A cable chain 72 mm wide rolls out and back behind a moving arm, and needs a bed to lie on. Lengths are from the bed's inner end, widths from its centre line.

- The chain's fixed pin is 71 mm from the end. At full stroke the chain lies flat for about 577 mm beyond it, and must not wander sideways.
- The chain's end bracket takes two M5 screws from above, 41 mm from the end, at ±16.5 mm.
- Three supports below, at 173, 383 and 593 mm, each have two M5 screws at ±32 mm.
- An earth wire needs an M4 screw from above, 11 mm from the end.
- Someone may lean on it anywhere with 150 N.

The site is a dry indoor hall. We need 200 a year.

All the fixings lie on lines along the bed, so T-slots can replace every hole. That makes the part an extrusion in 6063-T6 that is only sawn and anodised. Anodising insulates, so a spot 10 mm across is masked round the earth screw, under a toothed washer, and the screw's nut has teeth that cut through the anodising in the slot. Two slots in the top at ±16.5 mm hold nuts for the chain's end and the earth screw. Two in the underside at ±32 mm hold nuts for the supports, which can slide to fit.

The length is 71 + 577 = 648 mm. The bed is 80 mm wide with 2.5 mm side walls, which leaves 75 mm for the 72 mm chain. The walls rise 12 mm above the deck, guide the chain and stiffen the section.

The worst place to lean is the inner end, 173 mm from a support. There 150 N gives 26 N m; with a section modulus of about 950 mm³ that is some 27 MPa. A groove under the middle saves metal between the top slots.

CAD program (build123d, mm):

```python
"""Y tray."""

from types import SimpleNamespace as Sizes
from build123d import *

TRAY = Sizes(deck=12, height=24, wall=2.5, mouth=6, slot=10.5, edge_slot=8, under_lip=2)
Y_TRAY = Sizes(length=648, half=40, slots=(-16.5, 16.5), mid=999.5, z=148, start=169, brackets=(342, 552, 762))
AHEAD = (1, 0, 0)


def outlined(points):
    """A face through the points; a third number rounds that corner."""
    flat = [p[:2] for p in points]
    area = sum(a[0] * b[1] - b[0] * a[1] for a, b in zip(flat, flat[1:] + flat[:1]))
    with BuildSketch() as sketch:
        Polygon(*(flat if area > 0 else flat[::-1]), align=None)
        for x, y, radius in (p for p in points if len(p) == 3):
            fillet(sketch.vertices().sort_by_distance((x, y, 0))[0], radius)
    return sketch.sketch


def symmetric(half):
    return outlined(half + [(-p[0], *p[1:]) for p in reversed(half)])


def tray_section(tray):
    t, half, skin = TRAY, tray.half, TRAY.deck - TRAY.wall
    edge = half - t.edge_slot
    with BuildSketch() as sketch:
        add(symmetric([(half, 0, 1), (half, t.height, 1), (half - t.wall, t.height, 1), (half - t.wall, t.deck, 1)]))
        for y in tray.slots:
            add(Pos(y, 0) * symmetric([(t.mouth / 2, t.deck), (t.mouth / 2, skin), (t.slot / 2, skin), (t.slot / 2, t.wall, 3)]), mode=Mode.SUBTRACT)
        for a, b in zip(tray.slots, tray.slots[1:]):
            add(Pos((a + b) / 2, 0) * symmetric([(8, 0), (2.2, skin, 2)]), mode=Mode.SUBTRACT)
        for y in (-edge, edge):
            add(Pos(y, 0) * symmetric([(t.mouth / 2, 0), (t.mouth / 2, t.under_lip), (t.slot / 2, t.under_lip), (t.slot / 2, skin - 1, 2)]), mode=Mode.SUBTRACT)
    return sketch.sketch


tray = Y_TRAY

with BuildPart() as part:
    extrude(Plane.YZ * tray_section(tray), tray.length, dir=AHEAD)

result = part.part
```
